This part closes the front of an underwater hull's dry space; the space ahead floods. Two a year.

Datum: the front edge of its flush 114.3 mm collar, positive aft.
- Ahead: a shell with a 104 mm bore, 17 deep, and four M4 screws at -9, first at 45°.
- Behind: a cylinder starting at 6. Its bore is 105.4 mm to 17.7, then narrows to 104 at 19.7. Eight M4 screws at 15, first at 22.5°.
- One failed seal at the cylinder must not let water in. O-rings of 99 × 2.62 mm are in stock.
- An instrument tray needs 72 mm of clear bore from 4 aft. Its two prongs, 10 wide × 6 thick, reach to -6, centred ±15 across and 15 below the axis. They need support.
- Wet side: two M10 fittings with 15 mm stems and 16 mm hexagons, and a stack of 50 mm trim discs on one M5 screw.
- Test: 0.4 bar of vacuum inside.

Acetal needs no coating in fresh water and turns well, so the bulkhead is cut from bar, both seal grooves in one chucking.

A solid disc 16 mm thick takes the 15 mm fitting stems. The vacuum's 340 N is little for it. Two grooves of 99.9 mm diameter sit at 22.2 and 28.2, which gives each O-ring a 22% squeeze.

The cylinder's screws lie on the wet side of both. Their holes are blind, and the 79 mm bore leaves 2.7 mm of acetal beyond the tap drill's full diameter. Under the screws the spigot widens to 105.25 mm to fill the cylinder's wider mouth, which lets the O-rings pass the screw holes uncut.

Two slots, 6.2 mm wide and 7.5 deep with chamfered mouths, guide the tray's prongs in blind. They leave 8.5 mm of floor. The trim screw's M5 hole is blind too, between them.

CAD program (FreeCAD, mm):

```python
"""Front bulkhead. z runs aft from the collar's front edge, and y is up in the hull."""

import math

import FreeCAD as App
import Part
from FreeCAD import Vector


def spaced(count, first=0):
    return [first + k * 360 / count for k in range(count)]


PITCH = {3: 0.5, 4: 0.7, 5: 0.8, 6: 1, 8: 1.25, 10: 1.5}
RUN_OUT = 2  # pitches drilled beyond a blind thread
HULL_D = 114.3
BULKHEAD_COLLAR = 6
SEAL_BORE = 104
RING_BORE = 80
DRY_BORE = 79  # under the cylinder's screws, where the floors of their blind holes keep the water out
SPIGOT_PLAY = 0.15
SPIGOT_D = SEAL_BORE - SPIGOT_PLAY
SPIGOT_L = 16
GROOVE_W, GROOVE_D, GROOVE_AT = 3.6, SEAL_BORE - 2 * 2.05, (3.8, 9.8)  # piston grooves for 2.62 cord, from the spigot's end
LEAD_IN = (SEAL_BORE + 1.4, 2)  # 20 degrees, for the O-rings
CYLINDER_TAP, BAND_TAP = (4, 9), (4, 12.5)
SCREW_IN, CYLINDER_SCREW_IN = 9, 18  # from the end of a shell
LAND_D, LANDS = LEAD_IN[0] - SPIGOT_PLAY, (SCREW_IN + 2.5, CYLINDER_SCREW_IN + 2.5)  # wider under the screws, so that the O-rings pass their holes uncut
NOSE_SCREWS = spaced(4, 45)
CYLINDER_SCREWS = spaced(8, 22.5)
BULKHEAD_END = 32


def collared(start, collar, end, fore=0, aft=0, seam=0.3):
    """A flush collar between two spigots; fore and aft are the lengths of the screw lands on them, seam the chamfer on its front edge."""
    front = [(SPIGOT_D, -fore), (LAND_D, -fore, 0.3), (LAND_D, 0)] if fore else [(SPIGOT_D, 0)]
    back = [(LAND_D, collar), (LAND_D, collar + aft, 0.3), (SPIGOT_D, collar + aft)] if aft else [(SPIGOT_D, collar)]
    return [(SPIGOT_D, start, 0.8), *front, (HULL_D, 0, seam), (HULL_D, collar, 0.3), *back, (SPIGOT_D, end, 0.8)]


BULKHEAD_STEP = BULKHEAD_COLLAR + LANDS[0]  # past the screws, its bore opens to clear the collet nut that mills the tray's slots
FRONT_BULKHEAD = (collared(-SPIGOT_L, BULKHEAD_COLLAR, BULKHEAD_END, aft=LANDS[0]),
                  [(0, 0), (DRY_BORE, 0), (DRY_BORE, BULKHEAD_STEP), (RING_BORE, BULKHEAD_STEP), (RING_BORE, BULKHEAD_END, 0.5)])
FRONT_BULKHEAD_GROOVES = [BULKHEAD_END - g for g in GROOVE_AT]
PORT = 10  # M10 x 1.5 bulkhead ports
DEPTH_PORT, VACUUM_PORT = (0, 24), (-24, 18)
TRIM_SPOT, TRIM_TAP = (0, -14), (5, 11.3)
TRAY_T = 6
TRAY_TOP = -12
PRONG_W, PRONG_IN, PRONG_Y = 10, 6, (-15, 15)  # the tray's tip sits in the front bulkhead
PRONG_SLOT, PRONG_SLOT_DEPTH, PRONG_LEAD_IN = (PRONG_W + TRAY_T + 1, TRAY_T + 0.2), PRONG_IN + 1.5, 1.5
PRONG_SPOTS = [(y, TRAY_TOP - TRAY_T / 2) for y in PRONG_Y]


def contour(outside, inside):
    """Contour of a turned piece with a floor as (diameter, z), with the chamfers worked out."""
    loop = [(*p, 0)[:3] for p in [(0, outside[0][1]), *outside, *inside[::-1]]]
    result = []
    for k, (d, z, chamfer) in enumerate(loop):
        if not chamfer:
            result.append((d, z))
            continue
        for d2, z2, _ in (loop[k - 1], loop[(k + 1) % len(loop)]):
            share = chamfer / math.hypot((d2 - d) / 2, z2 - z)
            result.append((d + (d2 - d) * share, z + (z2 - z) * share))
    return result


def half_section(outside, inside):
    points = [Vector(d / 2, 0, z) for d, z in contour(outside, inside)]
    return Part.Face(Part.makePolygon(points + points[:1]))


def groove(root, over, start, end):
    ring = Part.makeCylinder((over + 1) / 2, end - start, Vector(0, 0, start))
    return ring.cut(Part.makeCylinder(root / 2, end - start, Vector(0, 0, start)))


def seal_grooves(middles):
    return [groove(GROOVE_D, SPIGOT_D, z - GROOVE_W / 2, z + GROOVE_W / 2) for z in middles]


def down(spots, z):
    """Places on a face that looks down, each as (point, outward direction)."""
    return [(Vector(x, y, z), Vector(0, 0, -1)) for x, y in spots]


def radial(angles, z, r):
    """Places round a cylinder, each looking outward."""
    outward = [Vector(math.cos(math.radians(a)), math.sin(math.radians(a)), 0) for a in angles]
    return [(out * r + Vector(0, 0, z), out) for out in outward]


def hole(place, d, depth):
    """A drill that starts 1 mm outside the face."""
    point, out = place
    return Part.makeCylinder(d / 2, depth + 1, point + out, out * -1)


def tapped(place, d, depth):
    """A blind thread, with the tap drill's run-out under it."""
    return [hole(place, d, depth),
            hole(place, round(d - PITCH[d], 1), depth + RUN_OUT * PITCH[d])]


def slot(length, width, middle):
    r = width / 2
    x = length / 2 - r
    outline = Part.Wire([
        Part.LineSegment(Vector(-x, -r, 0), Vector(x, -r, 0)).toShape(),
        Part.Arc(Vector(x, -r, 0), Vector(x + r, 0, 0), Vector(x, r, 0)).toShape(),
        Part.LineSegment(Vector(x, r, 0), Vector(-x, r, 0)).toShape(),
        Part.Arc(Vector(-x, r, 0), Vector(-x - r, 0, 0), Vector(-x, -r, 0)).toShape(),
    ])
    return Part.Face(outline).translated(middle)


part = half_section(*FRONT_BULKHEAD).revolve(Vector(0, 0, 0), Vector(0, 0, 1), 360)

cuts = seal_grooves(FRONT_BULKHEAD_GROOVES)
for place in radial(NOSE_SCREWS, -SCREW_IN, SPIGOT_D / 2):
    cuts += tapped(place, *BAND_TAP)
for place in radial(CYLINDER_SCREWS, BULKHEAD_COLLAR + SCREW_IN, LAND_D / 2):
    cuts += tapped(place, *CYLINDER_TAP)
for place in down([DEPTH_PORT, VACUUM_PORT], -SPIGOT_L):
    cuts.append(hole(place, PORT, SPIGOT_L))
for place in down([TRIM_SPOT], -SPIGOT_L):
    cuts += tapped(place, *TRIM_TAP)
for tool in cuts:
    part = part.cut(tool)

for x, y in PRONG_SPOTS:
    middle = Vector(x, y, 0)
    part = part.cut(slot(*PRONG_SLOT, middle).extrude(Vector(0, 0, -PRONG_SLOT_DEPTH)))
    mouth = [e for e in part.Edges
             if abs(e.CenterOfMass.z) < 1e-4 and (e.CenterOfMass - middle).Length < PRONG_SLOT[0] / 2]
    part = part.makeChamfer(PRONG_LEAD_IN, mouth)

result = part
Part.show(result)
```
